A fan filter unit on top of a wafer handler has a frame of 20 mm slotted aluminium profile. Its right end needs a wall, which also carries the socket that feeds the two fans.

- Opening between the profiles: 575 wide, 220 high. Its middle is the datum.
- Each profile has a slot 2.2 wide and 5 deep, facing the opening.
- The frame's corners are solid 20 mm cubes without slots.
- The wall is slid down between the uprights before the top of the frame goes on.
- Socket: on the outside, 150 mm toward the rear and 28 above the middle. Its flange is 130 × 44 with two M3 threads 110 apart, level with its centre.
- Two fan leads, 6 mm each and at 208 V, enter the socket from behind.
- Air inside is moved by the fans but not yet finely filtered.
- Cleanroom, 20 to 24 °C; 25 units a year.

The slots can hold the wall on all four sides, so it needs no screws to the frame. A flat blank of 5052 sheet, laser-cut and powder coated, is enough.

**Fit.** The sheet is 2 mm thick for the 2.2 mm slots. Powder coat adds 0.06 to 0.08 mm on each face and would leave only 0.04 to 0.08 mm of play, which the sheet's own tolerance can use up. The edges and the outer 6 mm of both faces are therefore masked. The wall is 584.4 wide, which leaves 0.3 mm at each side for sliding it down. It is 229.4 high, 0.6 mm less than the distance between the floors of the slots above and below. At the full 230 it would have no play there, and a blank cut slightly too high would keep the frame's top from closing.

**Corners.** The frame's corner cubes have no slots, so a full rectangle would strike them. A notch of 5.3 × 5.3 mm at each corner clears them.

**Socket.** A 24 mm hole passes both 6 mm leads with room to spare. Its cut edge could chafe them as the fans vibrate, so they run through it in an insulating sleeve, 14 mm inside and 16 mm outside, which is tied to them. A grommet's lip would keep the socket's flange off the wall. Two 3.4 mm holes, 55 mm to each side of the 24 mm hole, take M3 screws from inside into the socket's tapped flange. The socket therefore can't be unscrewed from outside while the unit is closed.

**Earth.** The slots don't earth the wall: it lies loose in them, with no screw to the frame. A damaged 208 V lead could make it live. A 4.5 mm hole 35 mm below the socket's centre, with the coat masked round it, therefore takes an M4 earth screw with a toothed washer and nut. A wire joins this screw, on the inside, to the socket's earth contact, and passes the 24 mm hole in the leads' sleeve.

CAD program (build123d, mm):

```python
"""Filter right panel.

Drawn lying flat about the opening's middle: x points to the rear, y up and z outward; the inner face is on z = 0.
"""

import itertools
import math
from build123d import *

X, Y, Z = Vector(1, 0, 0), Vector(0, 1, 0), Vector(0, 0, 1)
CUT = Mode.SUBTRACT
STOUT = 2  # sheet that carries load
CLEARANCE = {3: 3.4, 4: 4.5, 5: 5.5, 6: 6.6, 8: 9, 10: 11}
PORT_Z = (30, 1420)
HANDLER_TOP = PORT_Z[1]
FILTER_HALF, FILTER_Y, FILTER_Z = 510, (20, 635), (HANDLER_TOP, 1680)
PROFILE = 20
PROFILE_SLOT = (2, 4.2)
PANEL_SEAT = 5


def pm(half, middle=0):
    """The two places that lie half to each side of the middle."""
    return (middle - half, middle + half)


def grid(*axes):
    return list(itertools.product(*[a if isinstance(a, (tuple, list)) else [a] for a in axes]))


def seat(origin, z_dir, x_dir=None):
    return Plane(origin=origin, x_dir=x_dir, z_dir=z_dir).location


def both_sides(half):
    """A line from its right half and the mirror image."""
    return [*half, *[(-p[0], *p[1:]) for p in reversed(half) if p[0]]]


def outline(corners):
    """A face from corners (u, v) or (u, v, radius)."""
    spots, runs = [Vector(c[0], c[1]) for c in corners], []
    for k, corner in enumerate(corners):
        p, r = spots[k], corner[2] if len(corner) > 2 else 0
        a, b = (spots[k - 1] - p).normalized(), (spots[(k + 1) % len(spots)] - p).normalized()
        half = math.radians(a.get_angle(b)) / 2
        runs.append([p + a * (r / math.tan(half)), p + (a + b).normalized() * (r / math.sin(half) - r), p + b * (r / math.tan(half))] if r else [p])
    edges = []
    for run, following in zip(runs, runs[1:] + runs[:1]):
        if len(run) == 3:
            edges.append(Edge.make_three_point_arc(*run))
        if (run[-1] - following[0]).length > 1e-6:
            edges.append(Edge.make_line(run[-1], following[0]))
    return Face(Wire(edges))


def prism(axis, sketch, span, mode=Mode.ADD):
    """Extrudes a sketch, an outline or several outlines along an axis. They lie in (y, z) for X, (x, z) for Y and (x, y) for Z."""
    if isinstance(sketch, list):
        faces = [outline(corners) for corners in (sketch if isinstance(sketch[0], list) else [sketch])]
    else:
        faces = sketch.faces()
    place = Pos(axis * min(span)) * (Plane.YZ if axis == X else Plane.XZ if axis == Y else Plane.XY).location
    extrude([place * face for face in faces], amount=abs(span[1] - span[0]), dir=axis, mode=mode)


def rods(d, points, way, length, mode=Mode.ADD):
    add([Solid.make_cylinder(d / 2, length, Plane(origin=p, z_dir=way)) for p in points], mode=mode)


def drill(d, points, way, depth):
    rods(d, points, way, depth, CUT)


FILTER_BOX = [pm(FILTER_HALF), FILTER_Y, FILTER_Z]
PROFILE_LENGTHS = [high - low - 2 * PROFILE for low, high in FILTER_BOX]
FILTER_PANELS = [length + 2 * PANEL_SEAT for length in PROFILE_LENGTHS]


def filter_wall(axis, end):
    """The inner face of one of the housing's panels, with z pointing outward."""
    middle = [sum(span) / 2 for span in FILTER_BOX]
    middle[axis] = FILTER_BOX[axis][end] + (-1) ** end * PROFILE_SLOT[1]
    return seat(middle, (X, Y, Z)[axis] * -((-1) ** end), Y if axis == 0 else X)


def make_filter_panel(width, height):
    with BuildPart() as panel:
        w, h, notch = width / 2 - 0.3, height / 2 - 0.3, PANEL_SEAT + 0.3
        prism(Z, both_sides([(w - notch, -h), (w - notch, notch - h), (w, notch - h), (w, h - notch), (w - notch, h - notch), (w - notch, h)]), (0, STOUT))
    return panel.part


FAN_SOCKET = filter_wall(0, 1) * Pos(150, 28, STOUT)
FAN_SOCKET_SCREWS = grid(pm(55), 0, 0)  # M3, from inside

with BuildPart() as panel:
    add(make_filter_panel(FILTER_PANELS[1], FILTER_PANELS[2]))
    socket = filter_wall(0, 1).inverse() * FAN_SOCKET
    drill(24, [socket.position], -Z, STOUT)  # the leads pass it in a sleeve
    drill(CLEARANCE[4], [(socket * Pos(0, -35, 0)).position], -Z, STOUT)  # for the earth screw; the coat is masked round it
    drill(CLEARANCE[3], [(socket * Pos(*at)).position for at in FAN_SOCKET_SCREWS], -Z, STOUT)

result = panel.part
```
